Between the base and the body of our robot runs an open slot, 26 mm high, through which a laser scanner looks. People can see the slot's floor, so it needs a neat cover that hides the plate and the inner edges of the base covers. It carries no load, but must stay thin, below the scanner's view.

The datum is the robot's middle; x runs rearward. The base covers' flat top is a rounded square, 451 x 431 mm, with 152 mm corners. From 45 mm inside that edge, or from y = ±182.5 inward along the two sides between the sleeves, the plate lies 4 mm lower.

These come up through the cover:

- four sleeves, 34 mm across, at (±138, ±165)
- a 50 mm cable duct at (81, 135)
- the scanner's 46 mm head at (-176, 0)
- eight M4 screws that hold the base covers, at (±186, ±86) and (±30, ±198)

Moulding marks stand on the base covers at (±213, 0). Quantity: 4,000 a year.

A flat cover with no load needs no mould. I cut it from textured ABS sheet, 1.5 mm thick, on a steel-rule die: one stroke gives the outline and every hole, and the sheet takes little of the scanner's 26 mm.

The outline is 450 x 430 mm, so the edge stays on the flat of the base covers and doesn't stick out over their rounded rim, which falls away.

The holes are larger than what passes through them: 36 mm for the sleeves, 50.6 mm for the duct and 49 mm for the scanner's head. Two 7 mm holes keep the sheet off the moulding marks.

The eight M4 screws that hold the base covers also clamp the trim, through 5.5 mm holes, so it needs no fastening of its own. But their hexagon heads, 7 mm across flats, lap those holes by only 0.75 mm, and by nothing on one side if a screw stands against the hole's edge; alone, they would sink into the ABS. So I put an M4 washer under each head, 9 mm across and 0.8 mm thick, which laps the hole by 1.75 mm, and still by 0.85 mm if screw and washer both stand hard to one side. The screws are 12 mm long, which is enough: washer, sheet, base cover and plate together take 11.3 mm.

The part in CadQuery (millimetres):

```python
"""Slot trim."""

import math
import cadquery as cq

SIDES = (-1, 1)  # left, right


def corners(x, y, about=(0, 0)):
    return [(about[0] + a * x, about[1] + b * y) for a in SIDES for b in SIDES]


HALF_L, HALF_W = 248, 238
CORNER_R, CORNER_X, CORNER_Y = 175, 66, 56
POSTS = corners(138, 165)
SLEEVE_D = 34
BASE_GATE_X = 213
TRIM_INSET = 23
TRIM_T = 1.5
COVER_SCREWS = [*corners(186, 86), *corners(30, 198)]  # hexagon heads, which a spanner reaches through the slot; each on an M4 washer
DUCT_AT = (81, 135)
DUCT_D = 50
LIDAR_X = -176
LIDAR_HEAD = 46


def flank_radius(half, along, across):
    """Radius of a bowed flank that runs into both of its corners without a crease."""
    reach = half - along
    return (reach**2 + across**2 - CORNER_R**2) / (2 * (reach - CORNER_R))


END_R, SIDE_R = flank_radius(HALF_L, CORNER_X, CORNER_Y), flank_radius(HALF_W, CORNER_Y, CORNER_X)
END_A = math.degrees(math.asin(CORNER_Y / (END_R - CORNER_R)))
SIDE_A = math.degrees(math.asin(CORNER_X / (SIDE_R - CORNER_R)))
ARCS = [  # centre, radius, from, to
    ((HALF_L - END_R, 0), END_R, -END_A, END_A),
    ((CORNER_X, CORNER_Y), CORNER_R, END_A, 90 - SIDE_A),
    ((0, HALF_W - SIDE_R), SIDE_R, 90 - SIDE_A, 90 + SIDE_A),
    ((-CORNER_X, CORNER_Y), CORNER_R, 90 + SIDE_A, 180 - END_A),
]
ARCS += [((-x, -y), r, a + 180, b + 180) for (x, y), r, a, b in ARCS]


def on_arc(centre, r, angle):
    a = math.radians(angle)
    return (centre[0] + r * math.cos(a), centre[1] + r * math.sin(a))


def plan(inset):
    centre, r, a, _ = ARCS[0]
    outline = cq.Workplane("XY").moveTo(*on_arc(centre, r - inset, a))
    for centre, r, a, b in ARCS:
        outline = outline.threePointArc(on_arc(centre, r - inset, (a + b) / 2), on_arc(centre, r - inset, b))
    return outline.close()


TRIM_HOLES = (SLEEVE_D + 2, POSTS), (5.5, COVER_SCREWS), (DUCT_D + 0.6, [DUCT_AT]), (LIDAR_HEAD + 3, [(LIDAR_X, 0)]), (7, [(s * BASE_GATE_X, 0) for s in SIDES])

trim = plan(TRIM_INSET).extrude(TRIM_T)
for d, points in TRIM_HOLES:
    trim = trim.cut(cq.Workplane("XY").pushPoints(points).circle(d / 2).extrude(TRIM_T))

result = trim
```
